When the wearer of an exoskeleton sits down, the sleeve on the hip cylinder's rod has to dip into the cylinder's cap. This guide makes room for it, and also guides and seals the rod. Six a year.

Datum: the cap's inner floor, z outward.

- Cap: 17.1 mm bore up to z = 8, then an M16 × 1 thread to z = 14. The guide goes in from inside.
- Sleeve: 11 mm across, reaching down to z = -23.4.
- Rod: 10 mm. Its lined bush is 12 mm outside and 8 mm long; its O-ring has a 1.5 mm cord.
- Piston: comes up to z = -51.
- An air passage opens into the cylinder 13.5 mm from the axis and beyond; keep it free.
- Air at up to 1 MPa below; none may leak along the rod or past the cap's bore.

The sleeve must go in before bush and seal begin, so these sit at the foot of a deep well. The well is 12.5 mm wide and runs down to z = -25, 1.6 mm beyond the sleeve's lowest point. Then come the bush, a small shoulder that stops it, and the rod seal's groove. The foot ends at z = -39, 12 mm short of the piston.

A 20 mm collar bears on the cap's floor, so air pressure pushes the guide home and not out of its thread. The collar leaves the air passage free. An O-ring on the 17 mm pilot seals the cap's bore.

Between well and thread only about 1 mm of wall remains, hence 7075. Well, bush seat and thread are turned in one chucking, so that the rod runs true to the cylinder. As the guide is screwed in from inside, the foot has two flats, 16 mm across, for a spanner.

The model, in OpenSCAD:

```openscad
// Hip rod guide. It is screwed into the hip's head cap from inside, with thread lock. Origin: on its shoulder.

$fn = 96;
eps = 0.01;

LEAD_IN = 0.5;
HIP_ROD = 10;
HIP_CAP = 26;
CAP_LAP = 12;
SEAL_GROOVE = 2.15;
RELIEF = 2;
GUIDE_L = 53;
GUIDE_D = 18;
GUIDE_COLLAR = [20, 4];  // diameter, height
GUIDE_PILOT = [17, 7];   // diameter, height
GUIDE_THREAD = 16;
GUIDE_WELL = [12.5, 39]; // diameter, depth
GUIDE_FLATS = [16, 8];   // width across, height

GUIDE_TOP = HIP_CAP - CAP_LAP;
GUIDE_FOOT = GUIDE_TOP - GUIDE_L;
GUIDE_BUSH = GUIDE_TOP - GUIDE_WELL[1] - 8;
GUIDE_SEAL = (GUIDE_PILOT[1] - SEAL_GROOVE) / 2;

// (diameter, z) points down the rod's way, past the groove for its seal, to the face under it.
function rod_way(rod, face = 0) = [
    [rod + 0.2, face + 2 + SEAL_GROOVE],
    [rod + 2.4, face + 2 + SEAL_GROOVE],
    [rod + 2.4, face + 2],
    [rod + 0.2, face + 2],
    [rod + 0.2, face + LEAD_IN],
    [rod + 1.2, face]
];

// A turned piece, from the (diameter, z) points of its half section.
module turned(points) {
    rotate_extrude()
        polygon([for (p = points) [p[0] / 2, p[1]]]);
}

module guide() {
    rod = HIP_ROD;
    collar = GUIDE_COLLAR[0];
    tall = GUIDE_COLLAR[1];
    pilot = GUIDE_PILOT[0];
    deep = GUIDE_PILOT[1];
    well = GUIDE_WELL[0];
    depth = GUIDE_WELL[1];
    minor = GUIDE_THREAD - 1.4;

    difference() {
        turned(concat([
            [GUIDE_D - 1, GUIDE_FOOT],
            [GUIDE_D, GUIDE_FOOT + LEAD_IN],
            [GUIDE_D, -tall],
            [collar, -tall],
            [collar, 0],
            [pilot, 0],
            [pilot, GUIDE_SEAL],
            [pilot - 2.3, GUIDE_SEAL],
            [pilot - 2.3, GUIDE_SEAL + SEAL_GROOVE],
            [pilot, GUIDE_SEAL + SEAL_GROOVE],
            [pilot, deep],
            [minor, deep],
            [minor, deep + RELIEF],
            [GUIDE_THREAD, deep + RELIEF],
            [GUIDE_THREAD, GUIDE_TOP - 0.7],
            [minor, GUIDE_TOP],
            [well, GUIDE_TOP],
            [well, GUIDE_TOP - depth],
            [rod + 2, GUIDE_TOP - depth],
            [rod + 2, GUIDE_BUSH],
            [rod + 1.8, GUIDE_BUSH],
            [rod + 1.8, GUIDE_BUSH - 0.6],
            [rod + 0.2, GUIDE_BUSH - 0.6]
        ], rod_way(rod, GUIDE_FOOT)));

        // for a spanner
        for (hand = [-1, 1])
            translate([hand * (GUIDE_FLATS[0] / 2 + 1) - 1, -GUIDE_D / 2, GUIDE_FOOT - eps])
                cube([2, GUIDE_D, GUIDE_FLATS[1] + eps]);
    }
}

guide();
```
